This part clamps a wheel motor's stator and carries brake, Hall board and encoder; 240 yearly, kept dry. Heights are from the stator's outer face, angles anticlockwise from the encoder's screws. The stator's bore is 46 mm, its windings start at 53 mm, and its mount, 0.5 mm below, has three M4 threads (35 mm circle, from 30°); a 23 mm axle collar reaches 12 mm, where the 38 mm encoder sits on two M3 screws 31 mm apart, under a 37 mm rotor nose ending at 16 mm. The 83 mm brake (bore 40 mm, 4.5 N m) seats at 19 mm on three M3 screws (75 mm circle, from 110°), the Hall board below 12.5 mm on three (74 mm; 92°, 204°, 336°); its sockets (32.5 mm radius; 17°, 70°) are plugged from above, leads emerge at 17 mm radius (65°, 115°), and magnets of 85.2 mm bore pass over everything.

The part is a hub with a flange, turned from aluminium so that the faces for stator, encoder and brake run true to each other.

The hub is 51 mm across: it bears on the stator outside the 46 mm bore and stays inside the windings. It never touches the mount, 0.5 mm below, so the three M4 screws put all their force into the stator. Their heads sink into counterbores, with 6 mm of metal left beneath.

A pocket 40 mm wide and 7 mm deep takes encoder and rotor nose. The flange is 83 mm across, which lets the magnets pass, and 6 mm thick for the M3 threads. The brake's torque loads each screw with only 4.5/0.0375/3 = 40 N.

Milling does the rest: the hub is open over both leads so that their cores can fan out, a curved window 13 mm wide gives access to the sockets, and a 3 mm deep channel leads the encoder's tail under the brake.

CAD program (CadQuery, mm):

```python
"""Brake plate. The stator's outer face, from which the brief's heights are measured, lies at z = 56."""

import math
import cadquery as cq


def sin(angle):
    return math.sin(math.radians(angle))


def cos(angle):
    return math.cos(math.radians(angle))


def tan(angle):
    return math.tan(math.radians(angle))


def polar(r, angle):
    return r * cos(angle), r * sin(angle)


def circle_of(r, count, start=0):
    return [polar(r, start + 360 * k / count) for k in range(count)]


PITCH = {3: 0.5, 4: 0.7, 5: 0.8, 6: 1, 8: 1.25}
TAP_DRILL = {3: 2.5, 4: 3.3, 5: 4.2, 6: 5, 8: 6.8}
CLEAR = {3: 3.4, 4: 4.5, 5: 5.5, 6: 6.6, 8: 9}
EDGE = 0.4
LEAD_TURN = (115, 65)
AXLE_COLLAR_D = 23
STACK = (36, 56)  # laminations, from and to
BRAKE_PLATE, BRAKE_HUB_D = (69, 75), 51  # from and to
BRAKE_SIZE, BRAKE_AT = (40, 83, 17), BRAKE_PLATE[1]  # bore, outside, length
BRAKE_SCREWS, STATOR_SCREWS = circle_of(37.5, 3, 110), circle_of(17.5, 3, 30)
ENCODER_AT, ENCODER_ROOM_D = 68, BRAKE_SIZE[0]  # floor and width of the pocket for the encoder and the nose of the rotor
STATOR_CBORE = (8, 6)
LEAD_WAY = 10  # the plate's hub is open over both leads, whose cores fan out there
WINDOW_R, WINDOW_W, WINDOW_SPAN = 32.5, 13, (15, 72)  # the sockets of encoder and brake stand in this window, which also takes their slack
CHANNEL, CHANNEL_R, CHANNEL_TURN = (5, 3), 16, 60  # width and depth; it leads the encoder's tail under the brake
HALL_SCREWS = [polar(37, turn) for turn in (88, 204, 336)]  # seen from the stator, so mirrored against the brief's angles
ENCODER_SCREWS = [(15.5, 0), (-15.5, 0)]
ENCODER_TAP = 6


def from_behind(points):
    """The same places as seen from the other side."""
    return [(-x, z) for x, z in points]


def turned(points):
    """A solid turned about the z axis from points (r, z)."""
    return cq.Workplane("XZ").polyline(points).close().revolve(360, (0, 0, 0), (0, 1, 0))


def drill_depth(thread, depth):
    return depth + 2.5 * PITCH[thread]


def tapped(thread, depth):
    """A blind tapped hole, with the drill's run-out, below the origin."""
    core, deep = TAP_DRILL[thread] / 2, drill_depth(thread, depth)
    return turned([(0, 0), (thread / 2, 0), (thread / 2, -depth), (core, -depth), (core, -deep), (0, -deep - core / tan(59))])


HUB_R, PLATE_R = BRAKE_HUB_D / 2, BRAKE_SIZE[1] / 2
BORE_R, ROOM_R = (AXLE_COLLAR_D + 0.1) / 2, ENCODER_ROOM_D / 2
STATOR_SEAT = ENCODER_AT - STATOR_CBORE[1]

BRAKE_PLATE_OUTSIDE = [
    (HUB_R - EDGE, STACK[1]),
    (HUB_R, STACK[1] + EDGE),
    (HUB_R, BRAKE_PLATE[0]),
    (PLATE_R - EDGE, BRAKE_PLATE[0]),
    (PLATE_R, BRAKE_PLATE[0] + EDGE),
    (PLATE_R, BRAKE_AT - EDGE),
    (PLATE_R - EDGE, BRAKE_AT),
]
BRAKE_PLATE_BORE = [
    (BORE_R + EDGE, STACK[1]),
    (BORE_R, STACK[1] + EDGE),
    (BORE_R, ENCODER_AT - EDGE),
    (BORE_R + EDGE, ENCODER_AT),
    (ROOM_R, ENCODER_AT),
    (ROOM_R, BRAKE_AT - EDGE),
    (ROOM_R + EDGE, BRAKE_AT),
]


def plug_window():
    start, end = WINDOW_SPAN
    inner, outer = WINDOW_R - WINDOW_W / 2, WINDOW_R + WINDOW_W / 2
    return (
        cq.Workplane("XY", origin=(0, 0, BRAKE_PLATE[0]))
        .moveTo(*polar(inner, start))
        .threePointArc(polar(inner, (start + end) / 2), polar(inner, end))
        .tangentArcPoint(polar(outer, end), relative=False)
        .threePointArc(polar(outer, (start + end) / 2), polar(outer, start))
        .tangentArcPoint(polar(inner, start), relative=False)
        .close()
        .extrude(BRAKE_AT - BRAKE_PLATE[0])
    )


lead_opening = (
    cq.Workplane("XY", origin=(0, 0, STACK[1]))
    .polyline([(0, 0), *[polar(BRAKE_HUB_D, turn) for turn in sorted(LEAD_TURN)]])
    .close()
    .offset2D(LEAD_WAY / 2, "arc")
    .extrude(BRAKE_PLATE[0] - STACK[1])
)

brake_face = cq.Workplane("XY", origin=(0, 0, BRAKE_AT))
channel = (
    brake_face.center(*polar((CHANNEL_R + WINDOW_R) / 2, CHANNEL_TURN))
    .slot2D(WINDOW_R - CHANNEL_R + CHANNEL[0], CHANNEL[0], CHANNEL_TURN)
    .extrude(-CHANNEL[1])
)

plate = (
    turned([*BRAKE_PLATE_OUTSIDE, *reversed(BRAKE_PLATE_BORE)])
    .cut(lead_opening)
    .cut(plug_window())
    .cut(channel)
    .copyWorkplane(brake_face)
    .pushPoints(STATOR_SCREWS)
    .cboreHole(CLEAR[4], STATOR_CBORE[0], BRAKE_AT - STATOR_SEAT)
    .copyWorkplane(brake_face)
    .pushPoints([*BRAKE_SCREWS, *from_behind(HALL_SCREWS)])
    .hole(3, BRAKE_AT - BRAKE_PLATE[0])
)
for x, y in ENCODER_SCREWS:
    plate = plate.cut(tapped(3, ENCODER_TAP).translate((x, y, ENCODER_AT)))

result = plate
```
